Two folding blades of a 610 mm drone propeller pivot on this part, which sits on top of the motor.

Requirements, from the motor's axis:

- Below: a flat seat 34 mm across, with four M3 threads on a 23 mm circle, at 45 degrees to the line of the pivots. In its middle stands a round head, 15.97 across and 2 high, which is to centre the propeller.
- Pivots: at 25 mm on either side. Each is an M4 screw from above, through a steel bush that stands on this part and is 12 high. Plastic washers 16 mm across lie round the bushes and need full support.
- A strap joins the screws' upper ends.
- At 6,000 rpm each blade pulls outward with 1.85 kN, 5.5 above this part's top. The strap takes 46 % of it.
- Lift 115 N and torque 3 N m per propeller.
- Rain, dust and spray. 3,000 a year.

Of each blade's pull, 54 % comes into this plate: 1.0 kN. The narrowest section is beside a pivot thread, (16 - 4) x 5 = 60 mm2, which gives 17 MPa in plain tension, and about 70 with the bending from a pull that enters at the top face. So 6061 plate is strong enough, and the 5 mm thickness gives the M4 screws more than one diameter of thread.

The outline is laser-cut. The ends are 16 wide, as the washers need, and the plate is 66 long. The middle is a 32 mm disc, which leaves 2.8 mm outside the M3 holes and stays on the motor's seat. Radii of 12 lead from the disc into the arms, so the pull meets no sharp corner.

A laser edge is too rough to centre a propeller. The middle hole is therefore reamed to 16 mm, 0.03 over the head. The four 3.4 mm holes only clamp. The pivot holes are tapped.

CAD program (build123d, mm):

```python
"""Hub plate."""

import math
from build123d import *

M3_CLEAR = 3.4
SHAFT_HEAD_D = 16
HUB_PCD = 23
HUB_D = 32
HUB_T = 5
HUB_END_D = 16
BLADE_PIVOT = 25
BLADE_SCREW_D = 4


def turned(point, angle):
    c, s = math.cos(math.radians(angle)), math.sin(math.radians(angle))
    return (point[0] * c - point[1] * s, point[0] * s + point[1] * c)


def circle_of(diameter, count=4, start=45):
    return [turned((diameter / 2, 0), start + k * 360 / count) for k in range(count)]


def hub_plate(middle, thickness):
    with BuildPart() as part:
        with BuildSketch() as plan:
            SlotCenterToCenter(2 * BLADE_PIVOT, HUB_END_D)
            Circle(middle / 2)
            fillet([v for v in plan.vertices() if abs(v.X) < middle / 2 and abs(v.Y) > 1], 12)
        extrude(amount=thickness)
    return part.part


with BuildPart() as part:
    add(hub_plate(HUB_D, HUB_T))
    Hole(SHAFT_HEAD_D / 2)
    with Locations(*circle_of(HUB_PCD)):
        Hole(M3_CLEAR / 2)
    with GridLocations(2 * BLADE_PIVOT, 0, 2, 1):
        Hole(BLADE_SCREW_D / 2)

result = part.part
```
